One upright crank swings all eight legs of an animatronic figure through a stack of slotted levers below it. Heights are from the lower face of its bearing housing's lower bush flange.

- Bearings: two 16 mm composite bushes; the upper flange ends at +32.
- Motor: an 8 mm shaft comes down from above to +28. Its flat, 3 mm off the axis, runs from +28 to +40, where the motor's plate begins.
- Crank pin: a 10 x 30 shoulder screw with an M8 thread, 13 mm long, hangs down 15 mm off the axis.
- The top lever lies at -14.4.
- The crank is fitted from below through 52 mm holes.
- Torque: 1.8 N m running, 3.6 at the current limit, at 30 rpm.
- Needed: 40 a year.

Bearing journal, motor coupling and crank arm can be one turned piece. A 46 mm disc carries the pin, and a 39 mm stem runs up through both bushes to just below the motor's plate. The disc passes the 52 mm holes with 3 mm all round.

The disc is 13 mm thick, which takes the whole M8 thread and stays above the levers. Outside the thread 4 mm of steel remains. The stem is 15.97 mm for a running fit and is bored 8 mm, which leaves a 4 mm wall.

An M4 set screw, 35.5 mm up the stem, sits clear above the upper bush and bears on the motor's flat. It points at the axis, so its thrust has no lever but half its 2.5 mm flat point: at 3.6 N m it sees up to 3.6 / 0.00125 = 2.9 kN. Over the thread's 8.8 mm² that is 330 MPa, which a hardened set screw stands. Free-cutting steel suits the turning and tapping, and nothing is welded to it. The disc is zinc-plated; the stem and the bore are masked, and oiled instead. Zinc 8 µm thick would take 0.016 mm of the stem's 0.03 mm running fit and as much from the bore for the motor's shaft, and it is too soft to run in the bushes.

The model, in build123d:

```python
"""Leg crank. The disc's top lies on z = 0, 0.2 mm below the bush flange that the brief measures from, and its pin's hole toward +X."""

from build123d import *

LEAD_IN = 0.5
LEG_CRANK_R = 15
DISC_D = 46
DISC_T = 13
STEM_D = 15.97
STEM_L = 39
STEM_SCREW_Z = 35.5
SHOULDER_THREAD = (8, 13)
LEG_SHAFT = (8, 15)
MIN_Z = (Align.CENTER, Align.CENTER, Align.MIN)
MAX_Z = (Align.CENTER, Align.CENTER, Align.MAX)

r, bore = STEM_D / 2, LEG_SHAFT[0] / 2
with BuildPart() as crank:
    with BuildSketch(Plane.XZ):
        Polygon((bore, -DISC_T), (DISC_D / 2, -DISC_T), (DISC_D / 2, 0), (r, 0), (r, STEM_L - LEAD_IN), (r - LEAD_IN, STEM_L), (bore + LEAD_IN, STEM_L), (bore, STEM_L - LEAD_IN), align=None)
    revolve(axis=Axis.Z)
    with Locations((LEG_CRANK_R, 0)):
        Cylinder(SHOULDER_THREAD[0] / 2, DISC_T, align=MAX_Z, mode=Mode.SUBTRACT)  # M8
    with Locations(Pos(0, 0, STEM_SCREW_Z) * Rot(-90, 0, 0)):
        Cylinder(2, STEM_D, align=MIN_Z, mode=Mode.SUBTRACT)  # M4

result = crank.part
```
